This piece carries ferrule and splice in a field-fitted LC plug, floating on a spring. x is mm behind the plug's face, z mm above the fibre.

- Bonded ferrule: 1.249 × 6.4, x -1.8 to 4.6, 4.95 exposed; its 0.125 stub ends at x 9.
- Field fibre: 0.125, buffered to 0.9, fed from the rear; must line up with the stub.
- Housing: 3.1 bore; wall at x 21.1 stops it after 1.0 of retreat.
- Spring: 2.1 inside, 4.8 long at rest against that wall, 4.4 N there and 7 N at full retreat.
- Clip: legs 1.55 apart, x 6.2 to 6.9.
- Press plate, below: 1.1 wide, x 6.25 to 12.5, 0.8 toe to x 5.65.
- Slider: 2.1 inside, floor z -1.15, hooks free at z 0.96; x 11 to 16 open, 6.9 to 11.9 locked. It must stay put in both, and squeeze up to 16 N locked.
- Damp must not shift the glass; 300,000 a year.

Alignment of two 0.125 mm fibres governs this part, so both lie in one 90° V-groove. Glass-filled PBT swells little in damp, and precision moulding copies the groove from a ground insert.

The ferrule's seat is 1.269 mm, leaving 0.02 mm for epoxy, and ends in a shoulder. From the rear, a funnel narrows from 1.3 to 0.3 mm and leads the glass into the groove.

The top is a cam for the slider's hooks. At z 1.00 they are sprung 0.04 mm, enough to stay open. At 1.07 they are sprung 0.11 mm and clamp. A crest at 1.09 between the two gives the click, and the locked face is level, so nothing pushes the slider back.

A waist 1.5 mm wide takes the clip. The spring bears on a shoulder at x 16.3, round a 1.95 mm stem whose end at x 20.1 stops the retreat at 1 mm. A pocket takes the press plate's rear end.

The part in CadQuery (millimetres):

```python
"""Splice holder."""

import cadquery as cq
from math import sqrt

PLAY = 0.1  # a side, on running fits
BORE = 3.1
CATCH_X = 8.6
FERRULE_D = 1.249
FERRULE_L = 6.4
FERRULE_OUT = 4.95
FIBRE_D = 0.125
TIP_X = CATCH_X - 10.4
WINDOW_X = 6.2
SEAT_X = 21.1
THROAT_D = 1.1
HEAD_X, HEAD_END, HEAD_D, HEAD_W = TIP_X + FERRULE_OUT, WINDOW_X - PLAY / 2, BORE - 2 * PLAY, 2.7
FERRULE_SEAT, HEAD_BORE = FERRULE_D + 0.02, 1  # a seat for epoxy from a ground core pin, and the bore behind its shoulder
HOLDER_W, HOLDER_TOP, HEEL_X, HEEL_Z, WAIST_W = 2, 1, 12.3, -1.15, 1.5
CAM_RISE, CREST_X, CREST_RISE = 0.07, 10.6, 0.09  # cam under the slider's hooks: its level when locked, and the detent before it
POCKET_END = 12.6
POCKET_W = 1.2
LAND_Z = -0.03
STEM_D, FUNNEL_D, PUSH_BACK = 1.95, 0.3, 1
STEM_END = SEAT_X - PUSH_BACK
CLIP_T = 0.7
STOP_X = WINDOW_X + CLIP_T
SPRING_X = 16.3
FROM_X = (False, True, True)


def turned(*outline):
    """The solid that an outline of (x, radius) sweeps about the fibre's axis."""
    return cq.Workplane("XY").polyline(outline).close().revolve(360, (0, 0, 0), (1, 0, 0))


def rod(d, start, end):
    return turned((start, 0), (end, 0), (end, d / 2), (start, d / 2))


def v_groove():
    """Section of the 90 degree groove that centres both fibres."""
    apex = FIBRE_D / sqrt(2)
    return (apex - LAND_Z, LAND_Z), (0, apex), (LAND_Z - apex, LAND_Z)


seat = TIP_X + FERRULE_L

# Body: the cam on top, and underneath the heel on which the open slider rests
holder = (
    cq.Workplane("XZ")
    .polyline([(HEAD_END, LAND_Z), (HEEL_X - 0.5, LAND_Z), (HEEL_X, HEEL_Z), (SPRING_X, HEEL_Z), (SPRING_X, HOLDER_TOP),
               (CREST_X + 1.3, HOLDER_TOP), (CREST_X + 0.3, HOLDER_TOP + CREST_RISE), (CREST_X, HOLDER_TOP + CREST_RISE),
               (CREST_X - 0.3, HOLDER_TOP + CAM_RISE), (HEAD_END, HOLDER_TOP + CAM_RISE)])
    .close()
    .extrude(HOLDER_W / 2, both=True)
    .intersect(rod(HEAD_D, HEAD_X, STEM_END))
)

# Waist for the clip
holder = holder.cut(
    cq.Workplane("XY")
    .pushPoints([(HEAD_END, (WAIST_W + BORE) / 2), (HEAD_END, -(WAIST_W + BORE) / 2)])
    .box(STOP_X - HEAD_END, BORE, BORE, centered=FROM_X)
)

# Head, with flats that keep the gate's scar off the bore, and the stem, whose end stops the ferrule's retreat
holder = (
    holder
    .union(turned((HEAD_X, 0), (HEAD_X, HEAD_D / 2 - 0.3), (HEAD_X + 0.3, HEAD_D / 2), (HEAD_END, HEAD_D / 2), (HEAD_END, 0)))
    .intersect(cq.Workplane("XY").box(STEM_END, HEAD_W, BORE, centered=FROM_X))
    .union(turned((SPRING_X, 0), (SPRING_X, STEM_D / 2), (STEM_END - 0.3, STEM_D / 2), (STEM_END, STEM_D / 2 - 0.15), (STEM_END, 0)))
)

# Pocket for the plate, with the V-groove in its floor
holder = holder.cut(
    cq.Workplane("YZ", origin=(HEAD_END, 0, 0))
    .polyline([(-POCKET_W / 2, -BORE), (POCKET_W / 2, -BORE), (POCKET_W / 2, LAND_Z), *v_groove(), (-POCKET_W / 2, LAND_Z)])
    .close()
    .extrude(POCKET_END - HEAD_END)
)

# Ferrule seat, and funnels that run out in the groove from both ends
holder = (
    holder
    .cut(turned((HEAD_X, 0), (HEAD_END + 1, 0), (HEAD_END, HEAD_BORE / 2), (seat, HEAD_BORE / 2), (seat, FERRULE_SEAT / 2),
                (HEAD_X + 0.1, FERRULE_SEAT / 2), (HEAD_X, FERRULE_SEAT / 2 + 0.05)))
    .cut(turned((POCKET_END - 1, 0), (STEM_END, 0), (STEM_END, THROAT_D / 2 + 0.1), (STEM_END - 0.7, FUNNEL_D / 2 + 0.1),
                (POCKET_END, FUNNEL_D / 2)))
)

result = holder
```
